- Closes the terminal box of a motor; an electrician removes it on site.
- Box: earthed, with 390 V terminals inside; rim 109 mm square with 7 mm corners and 3 mm walls; four blind M4 threads, 10.65 mm deep, on a 98 mm square.
- Between them lies a flat gasket, 1.5 thick, to be squeezed to 1.25, with an 8 mm hole at each screw.
- Screws: M4 x 16 with socket heads, 7 across and 4 high. At least 8 mm should enter the box.
- Stiff cables below may push against it.
- IP54, dust and splashes, falling tools; painted.
- May rise 30 mm above the rim.
- 3,000 a year, with no machining if it can be avoided.

I make the lid so that it leaves the die to size: A380, a 3 mm roof, draft on every wall, and tapered screw holes that need no drill.

A skirt, 115 square, drops 1.75 mm past the box's rim with 0.5 of play on each side. It brings the lid close to its place, where the screws, with 0.25 of play in their holes, settle it, and it throws dripping water clear of the joint. Inside, the roof is raised above the gasket's seat, so bent cables have some more room.

Four feet, 7.6 across and 1.25 high, pass through the gasket's holes and land on the box. The screws can then be tightened firmly without crushing the rubber or bowing the lid between them.

The feet also earth the lid. With paint on them, a chafed cable could make it live, so the paint drawing keeps the ends of all four bare: a flanged silicone plug in each screw hole covers them while the lid is painted. I ask the box's designer to keep paint off the four spots, 8 mm across, where they land. The screws then press bare metal on bare metal, and there is no earth lead that the electrician could forget to refit.

The heads sink into pockets 9 across and 7 deep, 3 mm below the top, where a falling tool can't shear them. From there 6.75 mm lies between head and box, so 9.25 mm of each screw enters the thread.

The model, in FreeCAD:

```python
"""Lid. z = 0 is the skirt's lower edge, 1.75 mm below the box's rim; Z points up."""

import FreeCAD as App
import Part
from FreeCAD import Vector
from math import atan2, cos, degrees, radians, sin, tan

DRAFT = 1.5
CLEARANCE = {3: 3.4, 4: 4.5, 5: 5.5, 6: 6.6}
GASKET_GAP = 1.25
LID_FOOT_D = 7.6
BOX_W = 109
BOX_R = 7
BOX_WALL = 3
LID_SCREW, LID_SCREW_GRID, LID_BOSS_R = (4, 16), 98, 6.5
LID_W, LID_H, LID_SKIRT, LID_SEAT, LID_INSET, LID_EDGE_R, LID_CBORE = 115, 15.5, 5.5, 3, 3, 2.5, (9, 7)


def grid_of(length, width):
    return [(i * length / 2, j * width / 2) for i, j in ((-1, -1), (1, -1), (1, 1), (-1, 1))]


def lean(height, angle=DRAFT):
    return height * tan(radians(angle))


def outline(corner, z):
    """A closed wire with four equal corners, each given as arcs (x, y, radius, start, end) joined by lines."""
    arcs = []
    for turn in (0, 90, 180, 270):
        rotation = App.Rotation(Vector(0, 0, 1), turn)
        for x, y, r, start, end in corner:
            angles = [radians(a) for a in (start, (start + end) / 2, end)]
            arcs.append([rotation.multVec(Vector(x + r * cos(a), y + r * sin(a), z)) for a in angles])
    edges = []
    for i, arc in enumerate(arcs):
        edges.append(Part.LineSegment(arcs[i - 1][2], arc[0]).toShape())
        edges.append(Part.Arc(*arc).toShape())
    return Part.Wire(edges)


def rounded_block(width, radius, z, height, angle):
    """A square block with round corners that narrows towards its top."""
    c = width / 2 - radius
    lower = outline([(c, c, radius, 0, 90)], z)
    upper = outline([(c, c, radius - lean(height, angle), 0, 90)], z + height)
    return Part.makeLoft([lower, upper], True, True)


def fillet_top(shape, z, radius):
    return shape.makeFillet(radius, [e for e in shape.Edges if e.CenterOfMass.z > z - 0.01])


LID_PLACES = grid_of(LID_SCREW_GRID, LID_SCREW_GRID)


def room_outline(width, boss, z, inset=0):
    """A square room whose corners give way to the four screws of the lid."""
    screw = LID_SCREW_GRID / 2
    side, notch = width / 2 - 1.2, screw - boss - 1.2
    return outline([
        (side, notch, 1.2 - inset, 0, 90),
        (screw, screw, boss + inset, 270, 180),
        (notch, side, 1.2 - inset, 0, 90),
    ], z)


def foot(d):
    """Stands below z = 0, as high as the squeezed gasket."""
    return Part.makeCone(d / 2 - 0.1, d / 2, GASKET_GAP, Vector(0, 0, -GASKET_GAP))


def lid_body():
    corner = (LID_W - LID_SCREW_GRID) / 2
    top = rounded_block(LID_W - 2 * LID_INSET, corner - LID_INSET, LID_SKIRT, LID_H - LID_SKIRT, 2 * DRAFT)
    top = fillet_top(top, LID_H, LID_EDGE_R)
    boss = lid_boss(corner)
    # the seam of each boss faces the middle of the lid, where the body hides it
    bosses = [
        boss.rotated(Vector(0, 0, 0), Vector(0, 0, 1), degrees(atan2(-y, -x))).translated(Vector(x, y, 0))
        for x, y in LID_PLACES
    ]
    skirt = rounded_block(LID_W, corner, 0, LID_SKIRT, DRAFT)
    body = top.multiFuse(bosses + [skirt]).removeSplitter()
    for x, y in LID_PLACES:
        body = body.cut(Part.makeCone(LID_CBORE[0] / 2 - lean(LID_CBORE[1], 2 * DRAFT), LID_CBORE[0] / 2, LID_CBORE[1], Vector(x, y, LID_H - LID_CBORE[1])))
    return body


def lid_boss(radius):
    boss = Part.makeCone(radius - 0.1, radius - 0.1 - lean(LID_H), LID_H)
    return fillet_top(boss, LID_H, 1)


part = lid_body()
part = part.cut(rounded_block(BOX_W + 1.2, BOX_R - 1, 0, LID_SEAT, 2 * DRAFT))

room_h = LID_H - LID_SEAT - BOX_WALL
room = Part.makeLoft([
    room_outline(BOX_W - 2 * BOX_WALL, LID_BOSS_R + 0.5, LID_SEAT),
    room_outline(BOX_W - 2 * BOX_WALL, LID_BOSS_R + 0.5, LID_SEAT + room_h, lean(room_h, 2 * DRAFT)),
], True, True)
part = part.cut(fillet_top(room, LID_H - BOX_WALL, 0.6))

feet = [foot(LID_FOOT_D).translated(Vector(x, y, LID_SEAT)) for x, y in LID_PLACES]
part = part.multiFuse(feet).removeSplitter()  # their ends stay free of paint, to earth the lid

hole, height = CLEARANCE[LID_SCREW[0]] / 2, LID_H - LID_CBORE[1] - LID_SEAT + GASKET_GAP
for x, y in LID_PLACES:
    part = part.cut(Part.makeCone(hole + lean(height, 2 * DRAFT), hole, height, Vector(x, y, LID_SEAT - GASKET_GAP)))

result = part
Part.show(result)
```
